Inside a robot's sealed hull, a cross tube takes the load of a bolted-on track frame. This part joins the tube's end to the hull's 2 mm side wall.

- Datum: the tube's axis. The tube is 40 mm square with a 1.5 mm wall and stands square to the wall.
- Four M8 screws come from inside, at ±43 mm along the hull and ±23 mm in height, into a pad outside the wall.
- Their heads sit on bonded sealing washers of 14 mm. No water may get past the screws into the hull.
- The frame pushes the joint upwards with up to 1.4 kN at rest, and more in shocks, 90 mm outside the wall.
- Outdoor use, mud and rain outside.
- 400 a year.

The load at rest makes 1,400 × 90 = 126 Nm, which the screw rows 46 mm apart take as 126 / 0.046 / 2 = 1,370 N a screw. Each screw pulls 23 mm beside the tube, so the plate bends there: 1,370 × 23 over a strip 35 mm wide. At 5 mm that is 216 MPa, just under the yield of S235, before the wall welded to it helps; at 3 mm it would be 600 MPa. Shocks go beyond this and need a test of the whole joint.

The plate is 110 × 70 mm, which leaves 5 mm of flat outside each washer for a weld all round. That weld makes the plate's face the sealing face, so water that creeps along a screw is stopped under its washer. The 10 mm corners let the weld run on without a stop.

It is a flat laser-cut piece with four 9 mm holes. Nothing on it needs machining.

The part in FreeCAD (millimetres):

```python
"""End plate."""

import FreeCAD as App
import Part
from FreeCAD import Vector

END_PLATE_T = 5
CLEARANCE = {3: 3.4, 4: 4.5, 5: 5.5, 6: 6.6, 8: 9, 10: 10.5, 12: 13}
PAD = (110, 70)
PAD_SCREWS = (86, 46)


def rectangle(length, width):
    return [(-length / 2, -width / 2), (length / 2, -width / 2), (length / 2, width / 2), (-length / 2, width / 2)]


def holes(diameter, places, depth):
    return [Part.makeCylinder(diameter / 2, depth, Vector(x, y, 0)) for x, y in places]


# welded tight all round, so that the bonded washers on it seal the hull
plate = Part.makeBox(*PAD, END_PLATE_T, Vector(-PAD[0] / 2, -PAD[1] / 2, 0))
corners = [e for e in plate.Edges if abs(e.CenterOfMass.z - END_PLATE_T / 2) < 0.01]
plate = plate.makeFillet(10, corners)
plate = plate.cut(holes(CLEARANCE[8], rectangle(*PAD_SCREWS), END_PLATE_T))

result = plate
Part.show(result)
```
